In an air actuator each piston carries a toothed rack that drives a pinion. The teeth push the rack outward, and this guide takes that push to the cylinder wall while the piston slides.

- Cylinder bore: 100 mm, hard anodised aluminium, greased.
- Back of the rack: a flat 46.5 mm from the bore's axis, 47 mm long and 20.5 mm wide, narrowing to 18.8 mm.
- Two blind seats in that flat, 24 mm apart along the stroke, 4.2 mm wide at the mouth, 3.8 mm at the floor and 3 mm deep.
- Stroke: 35.3 mm, and up to 2 mm more at each end.
- Worst thrust: about 6 kN, slow, when the valve jams.
- Nothing else may hold it: it is put on by hand, just before the piston enters the bore.
- 6,000 a year.

The guide has to slide on anodised aluminium, fill the gap between a flat and a round bore, and stay put without screws. Acetal slides well there, and a simple two-part mould gives the shape directly at 6,000 a year.

The pad is 40 x 18 mm, just inside the flat. Under 6 kN it bears 6,000 / (40 × 18) = 8.3 MPa, far below what acetal yields at.

Its back is curved to a radius of 49.9 mm about the bore's axis, which leaves 0.1 mm to the wall. The pad is therefore 3.4 mm thick in the middle and 2.6 mm at its long edges.

Two tapered pegs, 3.9 mm at the root and 2.7 mm long, drop into the seats with a little play and stop short of their floors, so the pad lies flat. The bore keeps them in. The sides have 2° of draft.

The part in CadQuery (millimetres):

```python
"""Rack guide."""

import cadquery as cq

BORE_R = 50
RACK_BACK = 46.5
GUIDE_L = 40
PEG_X = 12

guide = (
    cq.Workplane("XY")
    .placeSketch(cq.Sketch().rect(GUIDE_L, 18).vertices().fillet(2))
    .extrude(4, taper=2)
)
bore = (
    cq.Workplane("YZ", origin=(0, 0, -RACK_BACK))
    .circle(BORE_R - 0.1)
    .extrude(GUIDE_L, both=True)
)
guide = guide.intersect(bore)

peg = (
    cq.Workplane("XZ")
    .polyline([(0, 0), (1.95, 0), (1.8, -2.7), (0, -2.7)])
    .close()
    .revolve(360, (0, 0), (0, 1))
)
for s in (1, -1):
    guide = guide.union(peg.translate((s * PEG_X, 0, 0)))

result = guide
```
